Four of these join the propeller guard of a small quadcopter to the frame plate above it, which makes 80,000 a year. The plate's underside and the guard's seat face each other 12 mm apart. From above, an M2 x 6 screw comes through the 2 mm plate. From below, another comes through a 2.6 mm floor of glass-filled nylon with a 2.4 mm hole, at the bottom of a round recess 4.4 mm wide and 0.8 mm deep. In a hard landing each piece is pressed with about 50 N and bent with about 0.65 N m. The aircraft flies outdoors, and every gram counts.

Bending decides this piece. At the threaded ends a 3 mm rod with a 2 mm thread has a section modulus of 2.13 mm³, so 650 N mm gives 305 MPa. The 50 N adds 13 MPa. Aluminium 7075-T6 yields at about 500 MPa, so it holds at a third of steel's mass.

It is turned from 4 mm bar, which leaves a foot 4 mm wide and 0.8 mm high that fills the guard's recess in depth. On the nylon round the 2.4 mm hole, the foot bears on about 6.8 mm²; a plain 3 mm end would have 1.6 mm². At 50 N that is 7 MPa instead of 31.

Each end is tapped 4.8 mm deep. The upper screw reaches in 4 mm and the lower 3.4 mm, so neither bottoms. A 1.6 mm bore runs right through, and both end rims have a 0.1 mm chamfer.

The model, in CadQuery:

```python
"""Post."""

import cadquery as cq

POST_D = 3
POST_L = 12
POST_THREAD = 4.8
POST_CHAMFER = 0.1
POST_FOOT_D, POST_FOOT_H = 4, 0.8  # spreads the screw's load on the guard, sunk in its seat
M2 = 2
M2_CORE = 1.6

post = (
    cq.Workplane("XY")
    .circle(POST_D / 2)
    .extrude(POST_L)
    .union(cq.Workplane("XY").circle(POST_FOOT_D / 2).extrude(POST_FOOT_H))
    .faces("<Z or >Z")
    .edges()
    .chamfer(POST_CHAMFER)
)
post = post.faces(">Z").workplane().hole(M2_CORE)
post = post.faces("<Z").workplane().hole(M2, POST_THREAD)
post = post.faces(">Z").workplane().hole(M2, POST_THREAD)

result = post
```
